A rack of hot acid tubes hangs on a lift and must come off by hand; this part joins the rack to the lift's hanger. Datum: the middle of the rack, the hanger plate's front face, and the upper edge of the hook openings in the rack's sides. Those sides are 1 mm sheet with outer faces at x = ±115, and the rack's rear wall ends 5.5 in front of the plate. Two cheeks of the hanger have inner faces at ±113 and notches with a floor 13 down and an upright front wall 5.5 from the plate, 9 high; their noses open outward by 5 to catch a rack set down askew. Below the notches the cheeks bend into the plate with an inside radius of 4. Screw heads, 9.5 across and 2.8 high, sit on the plate at x = ±47, 11.5 up. The rack is lifted 11.5 to free it. It weighs up to 80 N, 143 in front of the plate, and leans on it 130 below the notches. Build rate: 500 a year.

The rack's overhang pulls the bar forward with 80 x 143 / 130 = 88 N, or 44 N at each end. I cut the bar from 3 mm stainless 304 by laser, flat, and weld it to the rack's sides and rear wall.

Its ends are ears, 13 mm high, that reach out to ±115 under the rack's sides and drop into the notches. Each overlaps its cheek by 2 mm. The legs stand 0.6 from the cheeks, but their rear edges, 2.5 from the plate, meet the bends after 0.3. So at worst 1.7 remains: on a wall 9 mm high, 44 N then press with 2.9 N/mm².

Two legs, 10 mm wide, go down to 40 mm below the openings' edge. They meet the open noses first and then keep the bar between the cheeks.

Between the ends the bar narrows to 10 mm, with its top 8 below the datum. Lifted by 11.5 it rises to 3.5, and so passes under the screw heads, which begin at 6.7.

CAD program (CadQuery, mm):

```python
"""Rack hook bar. x and z start at the brief's datum; y = 0 is the bar's front face, 5.5 in front of the hanger's plate, and y runs toward the plate."""

import cadquery as cq

THIN = 1
THICK = 2
EAR_Z = -13
HOOK_BAR_T, HOOK_BAR_Z, HOOK_PLAY = 3, (-18, -8, 6), 0.6  # its waist passes under the hanger's screws
HOOK_LEG_W, HOOK_LEG_Z = 10, -40
RACK_X = 115


def mirrored(half):
    """The corners of a right half, followed by those of the left."""
    return half + [(-c[0], c[1]) for c in reversed(half)]


x = RACK_X
side = THIN

inner, (low, waist, top) = x - THICK - HOOK_PLAY, HOOK_BAR_Z
bar = (
    cq.Workplane("XZ")
    .polyline(mirrored([(inner - HOOK_LEG_W, low), (inner - HOOK_LEG_W, HOOK_LEG_Z), (inner, HOOK_LEG_Z), (inner, EAR_Z), (x, EAR_Z), (x, 0), (x - side, 0),
                        (x - side, top), (74, top), (60, waist)]))
    .close()
    .extrude(-HOOK_BAR_T)
)

# the legs' corners, then the bends down to the waist
bar = bar.edges("|Y").filter(lambda e: e.Center().z < low + 1).fillet(3)
bar = bar.edges("|Y").filter(lambda e: abs(e.Center().x) < 75).fillet(5)

result = bar
```
